Operators read a robot's status and release its brakes at a small panel on the side of the base. The panel covers an opening of 48 × 86 mm in a raised boss of 72 × 112 mm, over a soft seal, with M4 threads at (±28, ±48) mm from the centre. It holds a sealed 16 mm push button at (0, 14), a 4 mm light pipe at (0, -12), and a two-digit display of 24 × 20 mm at (0, -28). The display's board hangs 12 mm behind the panel's front, on fixings at (±17, -28). It is hosed daily; we need 150 a year.

The plate has to stay flat on its seal, hold a button that people push hard, and survive cleaning. Stainless sheet of 2 mm does it without paint that could chip round the button. It is 70 × 110 mm with 4 mm corners, just inside the boss's outline.

The laser cuts the outline, the display's window, the 16.2 mm button hole and the four 4.5 mm screw holes. The board hangs on blind self-clinching standoffs, so none of its screws show in front. Their holes and the light pipe's are 4.2 mm and are drilled, because clinching needs a round hole that is true to size. The window is left open for a clear film glued behind it. Tumbling takes the burrs off.

The model, in build123d:

```python
"""Panel plate."""

import math
from build123d import *

PANEL_W = 70
PANEL_H = 110
PANEL_SCREWS = [(x, y) for x in (-28, 28) for y in (-48, 48)]
STATUS_Y = -22
STATUS_SCREWS = [(-17, -6), (17, -6)]
PANEL_T, DISPLAY_Y, DISPLAY_W, DISPLAY_H, BUTTON_Y, LIGHT_Y = 2, -28, 24, 20, 14, -12
PANEL_SEATS = [*[(x, y + STATUS_Y) for x, y in STATUS_SCREWS], (0, LIGHT_Y)]  # drilled for the standoffs and the status light


def half_section(points, plane=Plane.XZ):
    """The sketch of a turned shape from (diameter, height) points."""
    with BuildSketch(plane) as sketch:
        with BuildLine():
            Polyline(*[(d / 2, z) for d, z in points], close=True)
        make_face()
    return sketch.sketch


def panel(w, h, r, plane=Plane.XY, at=(0, 0)):
    """The sketch of a rounded rectangle."""
    with BuildSketch(plane) as sketch:
        with Locations(at):
            RectangleRounded(w, h, r)
    return sketch.sketch


def holes(d, start, end, points=((0, 0),), plane=Plane.XY, lead=0):
    """Holes in the piece in hand, with a lead-in chamfer at their start."""
    way = math.copysign(1, end - start)
    mouth = [(d + 2 * lead, start), (d, start + way * lead)] if lead else [(d, start)]
    cutter(mouth + [(d, end), (0, end), (0, start)], points, plane)


def cutter(outline, points, plane):
    tool = Solid.revolve(half_section(outline).face(), 360, Axis.Z)
    add([plane.location * Pos(x, y) * tool for x, y in points], mode=Mode.SUBTRACT)


def flat_piece(w, h, r, thick, hole=0, points=(), window=None):
    with BuildPart() as piece:
        with BuildSketch():
            RectangleRounded(w, h, r)
            if window:
                RectangleRounded(*window, mode=Mode.SUBTRACT)
            if hole:
                with Locations(*points):
                    Circle(hole / 2, mode=Mode.SUBTRACT)
        extrude(amount=thick)
    return piece.part


with BuildPart() as plate:
    add(flat_piece(PANEL_W, PANEL_H, 4, PANEL_T, 4.5, PANEL_SCREWS))
    extrude(panel(DISPLAY_W, DISPLAY_H, 2, at=(0, DISPLAY_Y)), PANEL_T, mode=Mode.SUBTRACT)
    holes(16.2, 0, PANEL_T, [(0, BUTTON_Y)])
    holes(4.2, 0, PANEL_T, PANEL_SEATS)

result = plate.part
```
